- Toothed disc that drives one edge of a robot's track; a second disc on the same hub drives the other edge in step.
- The track's pitch is 10 mm, and one turn must lay 22 links.
- Each link offers an opening 4.4 mm along the track and 3.6 mm across, centred 9.7 mm from the track's centreline. Hinge barrels of 1.9 mm radius lie on the pitch line; between them the link's inner face is flat, level with the barrels.
- The disc's inner face is 8.5 mm from the track's centreline, against three posts. Their M3 screws sit on a 17 mm radius, 120° apart.
- Hub: 14 mm round with two flats 12 mm apart. The flats run parallel to the line through one tooth and one post.
- Greatest track pull: 10 N, possibly on a single tooth.
- Indoor use; weight matters.
- 2,000 a year.

Twenty-two links of 10 mm give a pitch radius of 5 / sin(180° / 22) = 35.1 mm. Between teeth the disc is cut back to 32.8 mm, which leaves about 0.1 mm under the links' flat inner faces.

The teeth are 3.5 mm wide at the root and 2.5 mm at the tip, so they enter the 4.4 mm openings freely. A 2 mm sheet puts them 0.6 mm from one side of the opening and 1.0 mm from the other. With 10 N on one tooth, 2.3 mm above its root, the stress is 10 × 2.3 / (2 × 3.5² / 6) = 6 MPa, so 6061-T6 is ample.

The two discs must agree tooth for tooth. I therefore laser-cut teeth, screw holes and hub opening in one setting. The opening is 14.2 mm round with flats 12.2 mm apart, a slide fit on the hub. Three large windows save weight and leave a 4.8 mm ring under the teeth.

The model, in build123d:

```python
"""Inner sprocket disc. The inner face, against the posts, is at z = 2; a tooth and a post lie along +x."""

from math import cos, pi, sin, sqrt
from build123d import *

T = 2  # sheet thickness
M3_CLOSE = 3.2
PITCH = 10
KNUCKLE_R = 1.9
WINDOW_CORNER = 1
TEETH, TOOTH_TIP_R, TOOTH_ROOT_W, TOOTH_TIP_W = 22, 37.6, 3.5, 2.5
SPROCKET_RIM_R, SPROCKET_WINDOW, SPROCKET_POST_R = 28, (18.8, 20), 17
BIG_HUB, NOTCH = 14, (5.5, 3.5, 3)  # from the centre to the three flats of the disc's middle; their notch at mouth and floor, and its depth
PITCH_R = PITCH / 2 / sin(pi / TEETH)
TOOTH_ROOT_R = round(PITCH_R * cos(pi / TEETH) - KNUCKLE_R - 0.1, 1)
HUB_D = 14
HUB_AF = 12
STEM_PLAY = 0.2


def window_sketch(rim_r, hub, inner, outer, notched):
    """One of a disc's three windows, on the -x side: between the rim and a flat of the disc's middle."""
    shoulder = sqrt(rim_r**2 - outer**2)
    with BuildSketch() as window:
        with BuildLine():
            Polyline((-shoulder, -outer), (-hub, -inner), (-hub, inner), (-shoulder, outer))
            ThreePointArc((-shoulder, outer), (-rim_r, 0), (-shoulder, -outer))
        make_face()
        if notched:
            mouth, floor, depth = NOTCH
            Polygon((-hub, -mouth / 2), (depth - hub, -floor / 2), (depth - hub, floor / 2), (-hub, mouth / 2), align=None)
        else:
            fillet(window.vertices(), WINDOW_CORNER)
    return window.sketch


def keyhole(d, flats):
    """Fits the hub's two flats, which lie along a tooth's line: the discs go on only with their teeth in step"""
    with BuildSketch() as hole:
        Circle((d + STEM_PLAY) / 2)
        Rectangle(2 * d, flats + STEM_PLAY, mode=Mode.INTERSECT)
    return hole.sketch


centre_hole = keyhole(HUB_D, HUB_AF)

window = window_sketch(SPROCKET_RIM_R, BIG_HUB, *SPROCKET_WINDOW, True)
foot = sqrt(TOOTH_ROOT_R**2 - (TOOTH_ROOT_W / 2) ** 2)
with BuildSketch() as tooth:
    Polygon((foot, -TOOTH_ROOT_W / 2), (TOOTH_TIP_R, -TOOTH_TIP_W / 2), (TOOTH_TIP_R, TOOTH_TIP_W / 2), (foot, TOOTH_ROOT_W / 2), align=None)
with BuildPart() as disc:
    with BuildSketch():
        Circle(TOOTH_ROOT_R)
        with PolarLocations(0, TEETH):
            add(tooth.sketch)
        with PolarLocations(0, 3):
            add(window, mode=Mode.SUBTRACT)
        add(centre_hole, mode=Mode.SUBTRACT)
    extrude(amount=T)
    with PolarLocations(SPROCKET_POST_R, 3):
        Hole(M3_CLOSE / 2)

result = disc.part
```
